This shaft takes the turn from a cross pin to a coupling. Distances are along the shaft from the cross pin's axis.

- Cross pin: 7.99 mm, a sliding fit.
- Plastic guide bush round the pin's place: bore 27 mm, from -8 to 8 mm, pressed on.
- Thrust ball bearing 51103, 17 mm bore: from 43.7 to 52.7 mm. The 6 mm nearest the pin is the ring and balls that turn with the shaft.
- Sleeve, 17.05 mm bore: 53 to 62.5 mm, then an O-ring 17 x 2.5 in a 21 mm room.
- Coupling: 17 mm bore from 68.5 to 83.5 mm, with a 5 mm spring pin at 74 mm, square to the cross pin.

Up to the bearing it turns inside a 31 mm bore. It carries 20 N m; a stall brings 60 N m, and 2.4 kN toward the coupling. The return spring pulls it the other way with up to 1.7 kN, which the spring pin passes to the coupling. Make 3,000 a year.

Bearing, sleeve and coupling go on from the coupling side, so the diameters fall in that direction. The head is 27.1 mm over 16 mm, a 0.1 mm press in the guide bush.  A 25 mm shank follows and ends at 43.7 mm in a shoulder for the bearing: 2.4 kN on 264 mm² is 9 MPa.

The bearing seat is 17.01 mm for 6 mm only. Beyond it the shaft drops to 16.95 mm, so the ring slides on freely and the sleeve and coupling have clearance. The last 1.5 mm tapers to 16 mm to pass the O-ring. But the O-ring then slides over the 5 mm pin hole, whose mouths would cut it if they were left sharp: both are rounded to 0.3 mm. They must also be smoothed before the shaft is fitted, and the drawing must say so. The end is at 82 mm, 1.5 mm short of the coupling's floor.

The weakest section is at the 5 mm pin hole, where 20 N m gives about 29 MPa shear and a stall 86 MPa, before stress concentration. The spring's 1.7 kN on the 142 mm² left there adds 12 MPa of tension. 304 bar is enough. All seats are turned in one chucking; the cross holes are drilled in a jig.

The part in FreeCAD (millimetres):

```python
"""Shaft. Head, shank, bearing seat and tail; the shank's shoulder backs the thrust bearing.

The head's end face is on z = 0, 8 mm before the cross pin's axis, and the coupling's end is up.
BASE_Z, CAM_Z, BEARING_Z and DOWEL_Z are heights in the whole actuator, where this z = 0 lies at SHAFT_Z.
"""

import FreeCAD as App
import Part
from FreeCAD import Vector

LEAD_IN = 0.5
SEAL_LEAD = 1.5
RUN = 0.05
PLASTIC_PRESS = 0.1
RING_PRESS = 0.01
ACTUATOR_H = 144
BASE_T = 19
BASE_Z = ACTUATOR_H - BASE_T
END_PLAY = 0.3
PIN_D = 8
CAM_Z = 74
HEAD_D = 27
HEAD_H = 16
SHANK_D = 25
SHAFT_D = 17
SHAFT_L = 90
SHAFT_Z = CAM_Z - HEAD_H / 2
BEARING_W = 9
RACE_T = 3
POCKET_H = 2
BEARING_Z = BASE_Z + POCKET_H - END_PLAY - BEARING_W
DOWEL_Z = 148
DOWEL_D = 5
MOUTH_R = 0.3  # the O-ring slides over the spring pin's hole: round its mouths, and smooth them


def cross_hole(d, z, axis):
    """A hole right through at height z, along the axis: one cylinder each way from the middle."""
    return [Part.makeCylinder(d / 2, HEAD_D, Vector(0, 0, z), way) for way in (axis, axis * -1)]


shoulder = BEARING_Z - SHAFT_Z
seat_end = shoulder + BEARING_W - RACE_T
head_r = (HEAD_D + PLASTIC_PRESS) / 2
seat_r = (SHAFT_D + RING_PRESS) / 2
tail_r = (SHAFT_D - RUN) / 2

profile = [
    (0, 0),
    (head_r - LEAD_IN, 0),
    (head_r, LEAD_IN),
    (head_r, HEAD_H - LEAD_IN),
    (head_r - LEAD_IN, HEAD_H),
    (SHANK_D / 2, HEAD_H),
    (SHANK_D / 2, shoulder),
    (seat_r, shoulder),
    (seat_r, seat_end),
    (tail_r, seat_end),
    (tail_r, SHAFT_L - SEAL_LEAD),
    (SHAFT_D / 2 - LEAD_IN, SHAFT_L),
    (0, SHAFT_L),
    (0, 0),
]
face = Part.Face(Part.makePolygon([Vector(r, 0, z) for r, z in profile]))
shaft = face.revolve(Vector(0, 0, 0), Vector(0, 0, 1), 360)
shaft = shaft.cut(cross_hole(PIN_D, HEAD_H / 2, Vector(1, 0, 0)))
shaft = shaft.cut(cross_hole(DOWEL_D, DOWEL_Z - SHAFT_Z, Vector(0, 1, 0)))

edges = sorted(shaft.Edges, key=lambda e: e.CenterOfMass.y)
mouths = [edges[0], edges[-1]]  # the two mouths of the spring pin's hole
shaft = shaft.makeFillet(MOUTH_R, mouths)

result = shaft
Part.show(result)
```
